A battery pack has two 18650 cells lying side by side on a 1.2 mm circuit board. Bind cells and board together, insulate the cans, and keep the cells from creeping endways off their foam tape. The section is 37.45 mm wide and 20.5 mm high from the board's underside, flat below, with shoulders of 9.3 mm radius above. Cells and end covers are 65.9 mm long. Live joints of the end tabs come through the board 37.9 mm from the pack's middle and must be covered; at the other end, a joint 41.9 mm from the middle stays open. The whole may be 38 mm wide. It must be UL 94 V-0 and last three years at up to 45 °C, in 50,000 packs a year.

Shrink tube binds, insulates and follows the shoulders in one piece. I choose PVC, V-0, with a wall of 0.2 mm, which makes the pack 37.85 mm wide.

At the board the sleeve is 82 mm long, 41 mm each way from the middle. That covers the end tabs' joints and stops just short of the open one. On top it is 72 mm long, about 3 mm past the end covers on each side. There it draws in by 2.5 mm, and this lip holds the cells endways.

The tube is 58 mm wide when flat. Its 116 mm girth slides over the pack's 108 mm and needs to shrink by only about 7 % round the cells and 13 % at the drawn-in ends. It is cut to length, opened, slid on and shrunk in hot air. It also shortens, so it is cut 89 mm long.

The part in CadQuery (millimetres):

```python
"""Sleeve."""

import cadquery as cq
from math import cos, pi

BOARD_T = 1.2
FILM_T = 0.25
CELL_D = 18.6
CELL_L = 65
PAD_T = 0.8
PAD_SINK = 0.1
PACK_W = 2 * CELL_D + FILM_T
CELL_H = PAD_T - PAD_SINK + CELL_D / 2
STRIP_T = 0.2
SLEEVE_T, SLEEVE_BASE, SLEEVE_TOP, SLEEVE_BOW = 0.2, 82, 72, 1.2
SLEEVE_H, SLEEVE_FLAT = BOARD_T + CELL_H + CELL_D / 2, CELL_L + 2 * (STRIP_T + FILM_T)
SHRINK_L, SHRINK_DROP = 3, 2.5


def pack_section(wall, drop=0):
    """The outline round board and cells, grown by wall, its top drawn in by drop; y = 0 is the board's underside."""
    height = SLEEVE_H + 2 * wall - drop
    return (
        cq.Sketch()
        .push([(0, height / 2 - wall)])
        .rect(PACK_W + 2 * wall, height)
        .reset()
        .vertices(">Y")
        .fillet(CELL_D / 2 + wall + drop)
        .reset()
        .vertices("<Y")
        .fillet(SLEEVE_T + wall)
        .reset()
    )


def half_pack(wall):
    """From the pack's middle outward: straight along the cells, drawn in past their ends, then straight again."""
    flat = cq.Workplane("YZ").placeSketch(pack_section(wall)).extrude(SLEEVE_FLAT / 2)
    sections = []
    for k in range(5):
        plane = cq.Plane.named("YZ", (SLEEVE_FLAT / 2 + SHRINK_L * k / 4, 0, 0))
        outline = pack_section(wall, SHRINK_DROP * (1 - cos(pi * k / 4)) / 2).wires().val()
        sections.append(outline.moved(plane.location))
    shrink = cq.Workplane(obj=cq.Solid.makeLoft(sections))
    end = (
        cq.Workplane("YZ", origin=(SLEEVE_FLAT / 2 + SHRINK_L, 0, 0))
        .placeSketch(pack_section(wall, SHRINK_DROP))
        .extrude((SLEEVE_BASE - SLEEVE_FLAT) / 2 - SHRINK_L)
    )
    return flat.union(shrink).union(end)


# the mouth draws back toward the top
mouth = (
    cq.Workplane("XZ")
    .moveTo(SLEEVE_BASE / 2, SLEEVE_T)
    .sagittaArc((SLEEVE_TOP / 2, SLEEVE_H), SLEEVE_BOW)
    .lineTo(SLEEVE_BASE, SLEEVE_H)
    .lineTo(SLEEVE_BASE, SLEEVE_T)
    .close()
    .extrude(PACK_W, both=True)
)

sleeve = half_pack(SLEEVE_T).cut(half_pack(0)).cut(mouth)

result = sleeve.mirror("YZ", union=True)
```
